A carbon tube, 12 mm outside and 10 inside, carries the satellite antenna of a survey drone 66 mm above its top deck. Each end of the tube needs a foot, and the same part should serve both: 240 a year.

The lower foot stands on a deck 3 thick, the upper one carries the antenna's nylon floor, 2 thick. Both have a central hole of 10 for the antenna lead and two M2.5 cap screws, 11.6 either side of the tube's axis, with nuts behind.

The antenna head weighs about 0.12 kg, centred 81 mm above the deck. In a hard landing it can pull sideways with twice its weight. A compass sits in it, so the head has to be set square to the nose and stay there for good. Rain runs down the tube.

The load is small: 0.12 kg x 9.81 x 2 x 81 mm is 0.19 N m. Direction is the harder demand, because glue alone lets the tube turn while it cures. So the collar has two opposed M3 threads for grub screws, which clamp the tube once the compass is aligned, and the glue then makes it permanent.

It is turned from 6061. The bore is 12.1 mm, leaving a thin, even glue film over 13 mm of length, with a 0.5 mm lead-in. It runs straight through: the 10 mm hole in deck or floor is smaller than the tube and stops it.

The flange is 28 mm across and 3 mm thick. The neck is 18.2 mm, which just clears the screw heads and still gives each grub screw 3 mm of thread. Those threads sit 8 mm up, in line with the flange screws, and a key passes above the heads.

CAD program (CadQuery, mm):

```python
"""Mast collar."""

import cadquery as cq

SIDES = (-1, 1)
CLEAR = {2: 2.4, 2.5: 2.9, 3: 3.4, 4: 4.5}  # clearance holes
GLUE_GAP = 0.1  # on the diameter of every tube socket
LEAD_IN = 0.5
MAST_TUBE = (12, 10)
COLLAR_FLANGE = 3
COLLAR_H = 13
COLLAR_GRUB_Z = 8
COLLAR_SCREWS = [(s * 11.6, 0) for s in SIDES]
COLLAR_OUT = [(14, 0), (14, COLLAR_FLANGE - 0.5), (13.5, COLLAR_FLANGE), (9.1, COLLAR_FLANGE), (9.1, COLLAR_H - 0.5), (8.6, COLLAR_H)]

bore = (MAST_TUBE[0] + GLUE_GAP) / 2
collar = (
    cq.Workplane("XZ")
    .polyline(COLLAR_OUT + [(bore + LEAD_IN, COLLAR_H), (bore, COLLAR_H - LEAD_IN), (bore, 0)])
    .close()
    .revolve(360, (0, 0), (0, 1))
)
screws = cq.Workplane("XY").pushPoints(COLLAR_SCREWS).circle(CLEAR[2.5] / 2).extrude(COLLAR_FLANGE)
grubs = cq.Workplane("YZ", origin=(-10, 0, COLLAR_GRUB_Z)).circle(3 / 2).extrude(20)

result = collar.cut(screws).cut(grubs)
```
